One piece is to connect the vacuum units that grip a wafer on the loader's fork. Datum: the middle of its place on the base plate; places are x/y in mm, x forward, y right.

- Base plate: M3 threads at 22/6 and -22/-6.
- Valve, on top: 16 mm square at 10/0. Outlet 7/0, supply 13/0, vent 10/-5. M2.5 screws at 15/5 and 5/-5.
- Vacuum switch, on top: 16 mm square, port at -10/0. M2.5 screws at -5/5 and -15/-5. It reads the valve's outlet.
- All these screws reach 5 mm in; O-rings 3 x 1 seal the ports.
- Filter: tube from the rear, y 0, 17 mm above the plate.
- Supply tube: from the right.
- Breather for the vent: facing forward.
- Fittings and breather: M5, shank 4 mm.
- Cabinet wall: y -19.5.

Vacuum to -80 kPa, passages 3 mm² or more, 200 a year.

Drilled passages replace the hoses and tees between valve, switch and breather, each of which could leak. The block is milled from 6061, 52 x 20 x 30 mm.

A 4.2 mm gallery enters from the rear, 17 mm up, in line with the filter's tube. It joins the switch and the valve's outlet, and stops 2.5 mm before the supply's bore, which comes in from the right. The vent's drilling runs higher, at 24 mm, and leads forward to the breather.

Risers of 2.4 mm have 4.5 mm² each, above the 3 mm² asked. Their O-ring seats are 0.75 mm deep, which squeezes a 1 mm ring by a quarter.

Valve and switch take up 36 mm of the length. The 8 mm left at each end hold the base screws, whose 5.5 mm heads stay clear of both units. These screws lie on a diagonal, so they miss the ports in the end faces; at the rear, 1.8 mm of metal remains.

The model, in build123d:

```python
"""Manifold. The supply enters at the side; a gallery joins the valve's outlet, the vacuum switch and the port to the filter. To let a wafer go, the valve lets air in through the breather."""

from build123d import *

UP = (0, 0, 1)
DOWN = (0, 0, -1)
FRONT = (1, 0, 0)
BACK = (-1, 0, 0)
LEFT = (0, -1, 0)
SIDES = (1, -1)
CUT = Mode.SUBTRACT
LOW = (Align.CENTER, Align.CENTER, Align.MIN)
M2_5 = 2.5
M5 = 5
CLEAR = {2: 2.4, 2.5: 2.9, 3: 3.4, 4: 4.5, 5: 5.5}  # clearance holes
SHALLOW = 7
FILTER_H = 24
FILTER_PORTS = [(10, FILTER_H - 7), (10, FILTER_H + 7)]
MANIFOLD = (52, 20, 30)
VALVE_X = 10
GAUGE_X = -10
GALLERY_Z, GALLERY_D, GALLERY_OVER, RISER_D, SUPPLY_X = FILTER_PORTS[0][1], 4.2, 2, 2.4, 14
EXHAUST_Y, EXHAUST_Z, DRILLING_D = -5, 24, 3  # the valve's third port, and its drilling to the breather
VALVE_OUT = (-3, 0)
VALVE_IN = (3, 0)
SEAL_SEAT = (5.1, 0.75)


def facing(points, way=UP):
    return [Plane(p, z_dir=way).location for p in points]


def level(points, z, x=0, y=0):
    return [(x + p[0], y + p[1], z) for p in points]


def pins(points, way, d, length, mode=Mode.ADD):
    with Locations(*facing(points, way)):
        Cylinder(d / 2, length, align=LOW, mode=mode)


def drill(points, way, d, depth):
    pins(points, way, d, depth, CUT)


MANIFOLD_FEET = [(s * 22, s * 6) for s in SIDES]
VALVE_SCREWS = [(x + s * 5, s * 5) for x in (VALVE_X, GAUGE_X) for s in SIDES]
MANIFOLD_PORTS = [(VALVE_X + x, y) for x, y in (VALVE_OUT, VALVE_IN)] + [(GAUGE_X, 0), (VALVE_X, EXHAUST_Y)]

length, width, height = MANIFOLD
with BuildPart() as manifold:
    Box(length, width, height, align=LOW)
    drill(level(MANIFOLD_FEET, 0), UP, CLEAR[3], height)
    drill(level(VALVE_SCREWS, height), DOWN, M2_5, SHALLOW)
    drill(level(MANIFOLD_PORTS[:-1], height), DOWN, RISER_D, height - GALLERY_Z)
    drill(level(MANIFOLD_PORTS[-1:], height), DOWN, RISER_D, height - EXHAUST_Z + GALLERY_OVER)
    drill(level(MANIFOLD_PORTS, height), DOWN, *SEAL_SEAT)
    drill([(SUPPLY_X, width / 2, GALLERY_Z)], LEFT, M5, width / 2 + GALLERY_OVER)
    drill([(-length / 2, 0, GALLERY_Z)], FRONT, M5, SHALLOW)
    drill([(-length / 2, 0, GALLERY_Z)], FRONT, GALLERY_D, length / 2 + MANIFOLD_PORTS[0][0] + GALLERY_OVER)
    drill([(length / 2, EXHAUST_Y, EXHAUST_Z)], BACK, M5, SHALLOW)
    drill([(length / 2, EXHAUST_Y, EXHAUST_Z)], BACK, DRILLING_D, length / 2 - VALVE_X + GALLERY_OVER)

result = manifold.part
```
